- Where two 4 mm steel ropes leave the tip of a lifting arm, this piece leads them out when the load is pulled sideways.
- Datum: midpoint between the ropes, on the underside of a 6 mm floor plate. The ropes come down vertically, 14 mm to either side.
- Fixing: two M6 threads in the floor plate, 32 mm behind the datum and 14 mm to either side.
- Room: 31 mm to either side, 48 mm behind and 22 mm ahead; hose fittings stand around it.
- The load may hang up to 20 degrees out of plumb in any direction. Each rope carries up to 330 N and runs at 0.5 m/s.
- Card dust, no lubrication. The rope must not be worn or sharply bent.
- 60 a year.

A steel edge would cut into the ropes, and rollers would need two sets to cover every direction. A plain block of acetal slides dry against steel and guides all round, so I saw it from bar, drill it and open the holes with a ball mill.

Each rope gets a 9 mm hole, 2.5 mm clear all round, so a rope hanging plumb touches nothing. Over the lower 28 mm the hole flares round a 70 mm radius. That gives asin(28 / 70) = 23.6 degrees, a little more than asked, and bends a 4 mm rope no tighter than 140 mm across. At 20 degrees the side force is 2 × 330 × sin 10° = 115 N.

The block is 66 × 54 × 40 mm. The mouths are 20.7 mm wide at the bottom, which leaves about 7 mm between them. Two 6.6 mm holes behind take the screws.

The part in build123d (millimetres):

```python
"""Rope guide, drawn up from its lower face: the underside of the floor plate is at z = 40, and x points ahead."""

from functools import cache
from build123d import *

CLEAR = {3: 3.4, 4: 4.5, 5: 5.5, 6: 6.6, 8: 9, 10: 11, 12: 13.5, 16: 17, 20: 22}
SHEAVE_W = 11
TIP_Y = 8.5
GUIDE_H = 40
GUIDE_BOLTS = ((-32, -14), (-32, 14))
GUIDE_HOLE, BELL_R, BELL_H = 9, 70, 28  # bell mouths lay the ropes round that radius, to 23 degrees out of plumb
X, Y, Z = Vector(1, 0, 0), Vector(0, 1, 0), Vector(0, 0, 1)
UP = (Align.CENTER, Align.CENTER, Align.MIN)
SIDES = (-1, 1)


def at(x=0, y=0, z=0, way=Z, ahead=None):
    """A place whose z points along way."""
    return Plane((x, y, z), x_dir=ahead or (Y if abs(way.X) > 0.9 else X), z_dir=way).location


def block(xs, ys, zs, mode=Mode.ADD):
    with Locations((xs[0], ys[0], zs[0])):
        Box(xs[1] - xs[0], ys[1] - ys[0], zs[1] - zs[0], align=Align.MIN, mode=mode)


def bosses(d, length, points, way=Z, mode=Mode.ADD):
    with Locations(*[at(*p, way=way) for p in points]):
        Cylinder(d / 2, length, align=UP, mode=mode)


def holes(d, depth, points, way=Z):
    bosses(d, depth, points, way, Mode.SUBTRACT)


GUIDE_HOLES = [(0, s * (TIP_Y + SHEAVE_W / 2)) for s in SIDES]


@cache
def make_rope_guide():
    with BuildPart() as guide:
        block((-46, 20), (-27, 27), (0, GUIDE_H))
        for x, y in GUIDE_HOLES:
            with BuildSketch(Plane.XZ.offset(-y)):
                Polygon((0, 0), (BELL_R, 0), (BELL_R, BELL_H), (GUIDE_HOLE / 2, BELL_H), (GUIDE_HOLE / 2, GUIDE_H), (0, GUIDE_H), align=None)
                with Locations((GUIDE_HOLE / 2 + BELL_R, BELL_H)):
                    Circle(BELL_R, mode=Mode.SUBTRACT)
            revolve(axis=Axis((x, y, 0), Z), mode=Mode.SUBTRACT)
        holes(CLEAR[6], GUIDE_H, GUIDE_BOLTS)
    return guide.part


result = make_rope_guide()
```
